Each side cover of a robot's wrist has a 30 mm opening, through which a fitter reaches the screw in a belt pulley's end. This lid shuts it. Take the centre of the seat's floor as datum. The seat is round, 52.6 mm across and 3 mm deep, with six M3 threads on a 42 mm circle. They go right through its floor, which is 4.5 mm thick, and the pulley turns 2.5 mm behind that. The outer face gets wiped down in a cleanroom and moves past storage racks, so nothing should stand out or hold dirt. The lid carries no load beyond a knock by hand. The cover round it is painted aluminium. Two go on every robot, 600 a year.

A flat disc does this job. I cut it by laser from 3 mm 5052 aluminium sheet, which fills the seat's depth and leaves the surface level. At 52 mm across it has 0.3 mm of play all round, enough for a coat of powder. What remains of that gap is a groove 3 mm deep, which would hold dirt, and so would the sockets of the screws. So both are filled flush with a soft polyurethane sealant, free of silicone. It is spread on the lid's edge before the lid goes in, because so narrow a groove is hard to fill from above. Once the screws are tight, more is pressed into their sockets and round their heads, and what stands out is wiped off. To reach the pulley again, the fitter picks the sockets clean and cuts the joint with a thin blade, then seals both anew afterwards. The model below is the lid alone, without sealant, screws or seat.

Raised heads would catch dirt, so the six 3.4 mm holes are countersunk to 6.8 mm. The sink is 1.7 mm deep before it meets the hole, which leaves 1.3 mm of straight hole under it. The screws are M3 × 8 and no longer: they reach 8 − 3 = 5 mm below the lid, and the pulley begins at 4.5 + 2.5 = 7 mm. Between the sink and the rim, 26 − 21 − 3.4 = 1.6 mm of metal remains. That is thin but sufficient for a lid without load. The holes are drilled and sunk in a jig after cutting, and the disc is tumbled before coating.

CAD program (FreeCAD, mm):

```python
"""Pulley lid."""

import math
import FreeCAD as App
import Part
from FreeCAD import Vector

CLEAR = {3: 3.4, 4: 4.5, 5: 5.5, 6: 6.6, 8: 9, 10: 11, 16: 17.5}


def polar(radius, angle):
    return radius * math.cos(math.radians(angle)), radius * math.sin(math.radians(angle))


def bolt_circle(diameter, count, start=None):
    return [polar(diameter / 2, (180 / count if start is None else start) + 360 * k / count) for k in range(count)]


def sunk(x, y, z, d, depth):
    """A hole with a 90 degree countersink of twice its diameter."""
    hole = Part.makeCylinder(d / 2, depth, Vector(x, y, z - depth))
    cone = Part.makeCone(0, d, d, Vector(x, y, z - d))
    return hole.fuse(cone)


LID_D = 52  # leaves 0.3 of play all round in the seat, filled with sealant at assembly
LID_SUNK = 3
LID_SCREWS = bolt_circle(42, 6)

lid = Part.makeCylinder(LID_D / 2, LID_SUNK)
for x, y in LID_SCREWS:
    lid = lid.cut(sunk(x, y, LID_SUNK, CLEAR[3], LID_SUNK + 1))

result = lid.removeSplitter()
Part.show(result)
```
